Design the lower front cover of a medical tower, 150 a year. It closes the front and carries a roller pump of about 2.5 kg, clamped through it.

Datum: centre line, the pump's mounting plane, and the cover's foot on the base. An upper cover stands on its top edge at 681.

- Corner rails: inner faces 143 each side. Their slots, 3 wide and 7 deep, open 25.4 behind the pump plane and run rearward at 15°.
- Pump: shaft at height 514, spigot 38.1, M4 screws at (±19, −29) and (±14, 33) from the shaft, sensor leads at (25.6, 50.5).
- Fluid ports: sleeves of 20 mm, 96 each side, at heights 489 and 587, square to the slots' planes. A 16 mm socket sits on the left at 538.
- Behind it: six angle brackets screwed to the rails, a pair each at heights 140, 500 and 630, slotted for M4 studs 18 from the rail along the wing. An earth lead with an M4 ring ends 40 left of the centre, at 150; there is 230 V in the tower.

Saline drips on it, and staff wipe it down. No fixing may show in front.

Pump and rails settle the section. The outside of a 2 mm sheet, followed forward from the slots at 15°, meets the pump's plane 52 mm from the centre, so the cover has a 104 mm flat and two wings, with a crease at each joint. A formed shell would need a tool for a shape that two bends give.

I use 2 mm 5052-H32, which bends at a 2 mm inside radius and withstands saline under powder coat. All holes are laser cut in the flat blank; the port holes end about 36 mm from a crease, so bending doesn't pull them oval.

The wings run into the slots and stop 0.7 mm short of the bottom, which takes up width errors. The pump's hole is 38.5 mm, 0.4 over the spigot, so the sheet doesn't decide the pump's alignment. Port holes are 20.2 mm for the 20 mm sleeves.

The slots are 1 mm wider than the bare sheet, so they guide the cover but don't hold it still under the pump. Six M4 x 8 aluminium studs, welded inside the wings, tie it to the brackets. Nor do powder-coated slots earth it, so an M4 x 10 stud inside the flat takes the earth lead. An M6 washer round that stud's flange lies on bare metal, under the lead's ring.

All seven are welded on after bending, because the earth stud stands only 12 mm from a crease, in the press tool's way. Their threads and the metal round the earth stud are masked before coating.

CAD program (CadQuery, mm):

```python
"""Lower cover."""

import math
import cadquery as cq

THREADS = {3: (0.5, 2.5, 3.4, 2.5), 4: (0.7, 3.3, 4.5, 3), 5: (0.8, 4.2, 5.5, 4), 6: (1, 5, 6.6, 5), 8: (1.25, 6.8, 9, 6), 12: (1.75, 10.2, 13.5, 10)}
SHEET = 2
BEND_R = 2
CASTOR_H = 116
BASE_H = 42
PAD_H = 2
FACET = 15
FRONT_FLAT = 104
TOWER_Z = CASTOR_H + BASE_H + PAD_H
RAIL_X = 143
SLOT_DEPTH = 7
SLOT_PLAY = 0.7
COVER_Z = TOWER_Z
WAIST_Z = 841
INSULATOR_SLEEVE = (20, 5.8)
INSULATOR_HOLE = INSULATOR_SLEEVE[0] + 0.2
PORT_S = 46
PORT_Z = 698
PORT_PITCH = 49
PUMP_Z = 674
LEVER_Y = 55
PAST_CENTRE = 10
MAGNET_R = 26
HEAD_SCREWS, BACK_SCREWS = [(-19, -29), (19, -29)], [(-14, 33), (14, 33)]
MOTOR_PILOT = 38.1
BRACKET_ZS, BRACKET_HOLE = (300, 660, 790), 18  # the hole's distance from the rail, along the wing
EARTH_STUD_AT = (-40, 310)
BOTH = (-1, 1)


def sin(angle):
    return math.sin(math.radians(angle))


def cos(angle):
    return math.cos(math.radians(angle))


def tan(angle):
    return math.tan(math.radians(angle))


def polar(r, angle, about=(0, 0)):
    return about[0] + r * cos(angle), about[1] + r * sin(angle)


def weld_studs(plane, places, d, length):
    """Aluminium studs with their flanges, ISO 13918; they stand under the sheet whose outside is the plane."""
    return (
        cq.Workplane(plane)
        .workplane(offset=-SHEET)
        .pushPoints(places)
        .circle(d / 2 + 0.75)
        .extrude(-1)
        .pushPoints(places)
        .circle(d / 2)
        .extrude(-length)
    )


def clearance(d):
    return THREADS[d][2]


def front_facet(side):
    """On the outside of a front cover's wing, at its crease."""
    return cq.Plane(
        origin=(side * FRONT_FLAT / 2, 0, 0),
        xDir=(cos(FACET), 0, -side * sin(FACET)),
        normal=(side * sin(FACET), 0, cos(FACET)),
    )


REED_AT = polar(MAGNET_R, -PAST_CENTRE, (0, LEVER_Y))
BRACKET_STUD_S = (RAIL_X - FRONT_FLAT / 2) / cos(FACET) + SHEET * tan(FACET) - BRACKET_HOLE  # along the wing, from the cover's crease


def bowed_sheet(flat, reach, height):
    """A cover of three facets, which runs on into the rails' slots; it faces z and stands on y = 0."""
    wing = (reach - flat / 2) / cos(FACET) + SLOT_DEPTH - SLOT_PLAY + SHEET / 2 * tan(FACET)
    edge = polar(wing, -FACET, (flat / 2, 0))
    inner_edge = (edge[0] - SHEET * sin(FACET), edge[1] - SHEET * cos(FACET))
    inner_crease = flat / 2 - SHEET * tan(FACET / 2)
    return (
        cq.Workplane("XZ")
        .polyline([
            edge,
            (flat / 2, 0),
            (-flat / 2, 0),
            (-edge[0], edge[1]),
            (-inner_edge[0], inner_edge[1]),
            (-inner_crease, -SHEET),
            (inner_crease, -SHEET),
            inner_edge,
        ])
        .close()
        .extrude(-height)
        .edges("|Y").edges(">>Z[-2]").fillet(BEND_R)
        .edges("|Y").edges(">Z").fillet(BEND_R + SHEET)
    )


cover = bowed_sheet(FRONT_FLAT, RAIL_X, WAIST_Z - COVER_Z)

for d, places in ((MOTOR_PILOT + 0.4, [(0, 0)]), (clearance(4), HEAD_SCREWS + BACK_SCREWS), (7, [REED_AT])):
    cover = cover.cut(
        cq.Workplane("XY", origin=(0, PUMP_Z - COVER_Z, 0))
        .pushPoints(places)
        .circle(d / 2)
        .extrude(SHEET, both=True)
    )

for side in BOTH:
    cover = cover.cut(
        cq.Workplane(front_facet(side))
        .pushPoints([(side * PORT_S, PORT_Z + row * PORT_PITCH - COVER_Z) for row in (1, -1)])
        .circle(INSULATOR_HOLE / 2)
        .extrude(SHEET, both=True)
    )
cover = cover.cut(
    cq.Workplane(front_facet(-1))
    .pushPoints([(-PORT_S, PORT_Z - COVER_Z)])
    .circle(16.2 / 2)
    .extrude(SHEET, both=True)
)

for side in BOTH:
    places = [(side * BRACKET_STUD_S, z - COVER_Z) for z in BRACKET_ZS]
    cover = cover.union(weld_studs(front_facet(side), places, 4, 8))

# for the earth lead; the metal round it stays bare
cover = cover.union(weld_studs(cq.Plane.XY(), [(EARTH_STUD_AT[0], EARTH_STUD_AT[1] - COVER_Z)], 4, 10))

result = cover
```
